Under the lower bearing of a vacuum pump, a part is needed that clamps the bearing's housing to the base and keeps the bearing in if the shaft lets go of it, when a spring would push it out with up to 50 N. It lies against the housing's flat end, 60 mm across, through which three 3.4 mm holes on a 51 mm circle lead to M3 threads; the bearing's 26 mm outer ring sits 0.4 mm inside that face, and a nut 15 mm across spins in the middle at 56,000 rpm. The room is 62 mm wide and ends at a flat cap 3.5 mm from the housing, at backing pressure, in 1,000 pumps a year.

Only 3.5 mm separates the housing from the cap. A flat ring 3 mm thick leaves 0.5 mm, so no screw head may stand proud. Three 90° countersinks, 6.8 mm across, sink the M3 heads. They are 1.7 mm deep and leave 1.3 mm of straight hole beneath.

The 21 mm bore has two duties. It clears the spinning nut by 3 mm all round, and it still overlaps the bearing's 26 mm outer ring by 2.5 mm a side, so the ring cannot leave.

The 60 mm outside covers the housing's end and leaves 1 mm to the wall of the room. It also keeps 1.1 mm of metal outside each countersink.

The spring's 50 N is 17 N a screw, so aluminium is ample. The ring is turned from 6061-T6 bar and drilled.

CAD program (build123d, mm):

```python
"""Bearing cover, drawn upside down: z = 0 lies against the housing, and the countersinks on top face the cap."""

from build123d import *

CLEAR = {3: 3.4, 4: 4.5, 6: 6.6}
MOUNT_R = 30
LIP_R = 10.5
COVER_T, COVER_SCREW_R, COVER_SCREWS, COVER_SCREW_AT, SINK_D = 3, 25.5, 3, 60, 6.8


def turned(profile, arc=360):
    """The solid that an (r, z) outline sweeps about the z axis."""
    with BuildPart() as part:
        with BuildSketch(Plane.XZ):
            Polygon(*profile, align=None)
        revolve(axis=Axis.Z, revolution_arc=arc)
    return part.part


def ring(inner, outer, z, height, arc=360):
    return turned([(inner, z), (outer, z), (outer, z + height), (inner, z + height)], arc)


radius = MOUNT_R

with BuildPart() as cover:
    add(ring(LIP_R, radius, 0, COVER_T))
    with Locations((0, 0, COVER_T)), PolarLocations(COVER_SCREW_R, COVER_SCREWS, COVER_SCREW_AT):
        CounterSinkHole(CLEAR[3] / 2, SINK_D / 2, counter_sink_angle=90)

result = cover.part
```
